Under the hinged lid of a cleaning robot, this plate ties two upright frames together and carries the lid's hinge. On the lid's seam, measured from the centre line and a cross line through the datum, the frames take M5 screws 214 mm to each side at −70, −22, 30 and 85 mm (ahead is positive); the hinge takes four M5 screws at −257 mm, 36 and 53 mm to each side; a tank's neck, 270 × 150 mm with 50 mm corners, rises through it centred at 98 mm; and leads pass a 28 mm grommet at 52 mm right, −178 mm. A 55 N shove on the open lid, 525 mm from the hinge, is the worst load. The lid's oval rim closes round it 234 mm to either side, 239 mm ahead and 273 mm behind, but is cut away at the hinge, 76 mm to each side of the centre line; splashes are common, and 1,000 are needed a year.

The hinge sits far behind the last frame screw, so the plate has to be stiff there yet light, as it is the highest piece of the frame. I use 4 mm 6061-T6, laser cut and powder coated. Steel of that thickness would weigh nearly three times as much.

The shove puts 55 N × 0.525 m = 29 N m on the hinge. In the row of hinge holes the plate is about 166 mm wide, with 140 mm left between the holes, so the stress is 29,000 / (140 × 16 / 6) = 78 MPa, well below yield near 275.

The neck's window is 280 × 160 mm, 5 mm clear all round, so the tank can settle and swell without touching. Hinge holes are 6.4 mm for clinch nuts, because nobody can hold a nut underneath once the plate is on. The outline follows the lid's oval inside its rim and runs out to a narrow tail under the hinge.

CAD program (FreeCAD, mm):

```python
"""Top plate."""

import math
import FreeCAD as App
import Part
from FreeCAD import Vector

TOP_T = 4
RIM_SCREWS = [(s * 214, v) for s in (-1, 1) for v in (-70, -22, 30, 85)]
NECK = (270, 150, 50)
NECK_V = 98
SIDES = (-1, 1)


def outline(points):
    """A face through corners (u, v, radius)."""
    arcs = []
    for i, (u, v, radius) in enumerate(points):
        corner = Vector(u, v, 0)
        back = Vector(*points[i - 1][:2], 0) - corner
        ahead = Vector(*points[(i + 1) % len(points)][:2], 0) - corner
        back.normalize()
        ahead.normalize()
        half_angle = back.getAngle(ahead) / 2
        inward = back + ahead
        inward.normalize()
        reach = radius / math.tan(half_angle)
        arcs.append((
            corner + back * reach,
            corner + inward * (radius / math.sin(half_angle) - radius),
            corner + ahead * reach,
        ))
    edges = []
    for i, (start, middle, end) in enumerate(arcs):
        edges.append(Part.Arc(start, middle, end).toShape())
        edges.append(Part.LineSegment(end, arcs[(i + 1) % len(arcs)][0]).toShape())
    return Part.Face(Part.Wire(edges))


def mirrored(half):
    """Corners of a symmetric outline from those of its right half."""
    return half + [(-p[0], *p[1:]) for p in reversed(half) if p[0]]


def rounded(width, height, radius, u=0, v=0):
    return outline([(u + a * width / 2, v + b * height / 2, radius) for a, b in ((-1, -1), (1, -1), (1, 1), (-1, 1))])


def plate(face, low, high, holes=(), windows=()):
    """A flat plate with round holes (u, v, diameter) and windows."""
    base = Vector(0, 0, low)
    rise = Vector(0, 0, high - low)
    piece = face.translated(base).extrude(rise)
    tools = [Part.makeCylinder(d / 2, high - low, Vector(u, v, low)) for u, v, d in holes]
    tools += [window.translated(base).extrude(rise) for window in windows]
    for tool in tools:
        piece = piece.cut(tool)
    return piece


HINGE_SCREWS = {"fixed": [(s * x, -257) for s in SIDES for x in (36, 53)], "moving": [(s * 14, v) for s in SIDES for v in (-266, -208)]}
LID_WAY = (52, -178)


def neck_outline(grow=0):
    return rounded(NECK[0] + 2 * grow, NECK[1] + 2 * grow, NECK[2] + grow, 0, NECK_V)


edge = outline(mirrored([(63, -272, 3), (66, -260, 3), (100, -254, 20), (172, -212, 80), (216, -135, 80), (227, -20, 200), (221, 100, 60), (188, 166, 80), (118, 216, 80), (40, 227, 100)]))

result = plate(edge, 0, TOP_T, [(*LID_WAY, 28), *((*p, 5.5) for p in RIM_SCREWS), *((*p, 6.4) for p in HINGE_SCREWS["fixed"])], [neck_outline(5)])
Part.show(result)
```
